When a forging manipulator shifts its load sideways, this arm passes the push to the tong carrier. Its root is joined to a hinge tube of 160 mm outside diameter that lies across the machine; 600 mm behind the tube's axis, its other end takes an upright 100 mm pin on the carrier through a spherical plain bearing. The bearing's outer ring is 160 mm in diameter and 55 mm wide, and must be held both ways and greased. The side force at the pin is 494 kN, or 618 kN at the relief setting, to either side. The arm swings up and down with the hinge tube, between ribs 910 mm apart, in heat and dust. Six are built a year.

The load is a side push at the end of a cantilever, so the arm is a flat plate lying in the plane of that push, wide at the root and narrow at the pin. It is flame-cut from 75 mm S355, which welds well to the hinge tube.

The root is 660 mm wide. At the tube's surface, 618 kN × 0.52 m / 5,445 cm³ gives 59 MPa. After 70 mm of straight edge the plate tapers to an eye of 125 mm radius, which leaves 45 mm round the bearing.

The 75 mm thickness holds the 55 mm bearing ring with a circlip groove and a 5.8 mm land on each side. Bore and grooves are machined after welding, so distortion does not reach the seat. A grease hole enters from the end of the eye, and three 9.5 mm holes clamp the plate on the mill.

CAD program (build123d, mm):

```python
"""Guide arm."""

import math
from build123d import *

PITCH = {6: 1, 8: 1.25, 12: 1.75, 16: 2, 18: 1.5, 20: 2.5, 22: 1, 24: 3, 40: 1.5, 42: 2, 48: 5, 60: 2, 80: 2}
NIPPLE = 8
CLAMP_HOLE = 9.5  # for the screws that hold a piece on the mill
BALLS = {100: (160, 55, 140, 85), 160: (260, 80, 225, 135), 200: (290, 100, 250, 130),
         240: (340, 100, 300, 140)}  # ISO 12240: outside, ring width, sphere, ball width
BALL_SEAT = {d: sizes[0] - 0.08 for d, sizes in BALLS.items()}
SNAP_RINGS = {100: (148, 165, 4), 160: (244, 268, 5)}  # DIN 472 circlips as fitted: bore, root of the groove, thickness
SNAP_GROOVE = {d: sizes[2] + 0.2 for d, sizes in SNAP_RINGS.items()}
EYE_R = 125
EYE_T = 75
GUIDE_D = 160
GUIDE_REACH = 600
X, Y, Z = Vector(1, 0, 0), Vector(0, 1, 0), Vector(0, 0, 1)
HANG = (Align.CENTER, Align.CENTER, Align.MAX)
SIDES = (-1, 1)


def aim(at, z, x=None):
    """A place with its z axis along z."""
    return Plane(origin=at, z_dir=z, x_dir=x or (Y if abs(Vector(z).X) > 0.9 else X)).location


def course(corners, closed=True):
    """Straights and arcs round circles (x, y, radius), anticlockwise; a negative radius is hollow, none is a corner."""
    spots = [(Vector(c[:2]), c[2] if len(c) > 2 else 0) for c in corners]
    runs = []
    for (a, ra), (b, rb) in zip(spots, spots[1:] + spots[:closed]):
        out = (b - a).normalized().rotate(Axis.Z, -math.degrees(math.acos((ra - rb) / (b - a).length)))
        runs.append((a + out * ra, b + out * rb))
    edges = []
    for k, (start, end) in enumerate(runs):
        edges.append(Edge.make_line(start, end))
        onward = runs[(k + 1) % len(runs)][0]
        if (closed or k + 1 < len(runs)) and (onward - end).length > 1e-6:
            edges.append(Edge.make_tangent_arc(end, end - start, onward))
    return Wire(edges)


def outline(*corners):
    return Face(course(corners))


def through(d, *places):
    """Holes right through the part that is being built."""
    with Locations(*places):
        Hole(d / 2)


def drilled(d, depth, *places):
    """Blind holes that end in the drill's point."""
    tip = depth + d / 2 / math.tan(math.radians(59))
    drill = Solid.revolve(Plane.XZ * outline((0, 0), (0, -tip), (d / 2, -depth), (d / 2, 0)), 360, Axis.Z)
    with Locations(*places):
        add(drill, mode=Mode.SUBTRACT)


def sunk(d, depth, *places):
    with Locations(*places):
        Cylinder(d / 2, depth, align=HANG, mode=Mode.SUBTRACT)


def grease_hole(depth, *places):
    drilled(NIPPLE - PITCH[NIPPLE], depth, *places)
    sunk(NIPPLE, 12, *places)


def ball_bore(d, *places):
    """The seat of a spherical bearing, with a groove for a retaining ring on each side."""
    through(BALL_SEAT[d], *places)
    with Locations(*places), Locations(*[(0, 0, s * (BALLS[d][1] + SNAP_GROOVE[d]) / 2) for s in SIDES]):
        Cylinder(SNAP_RINGS[d][1] / 2, SNAP_GROOVE[d], mode=Mode.SUBTRACT)


def slab(sketch, thickness, mode=Mode.ADD):
    """A plate about its middle plane."""
    extrude(Pos(0, 0, -thickness / 2) * sketch, thickness, dir=Z, mode=mode)


GUIDE_NIPPLE = aim((0, GUIDE_REACH + EYE_R, 0), Y)
GUIDE_CLAMPS = [(-150, 200), (150, 200), (0, 400)]

with BuildPart() as part:
    slab(outline((-330, GUIDE_D / 2), (330, GUIDE_D / 2), (330, 150), (0, GUIDE_REACH, EYE_R), (-330, 150)), EYE_T)
    ball_bore(100, (0, GUIDE_REACH))
    grease_hole(EYE_R, GUIDE_NIPPLE)
    through(CLAMP_HOLE, *GUIDE_CLAMPS)

result = part.part
```
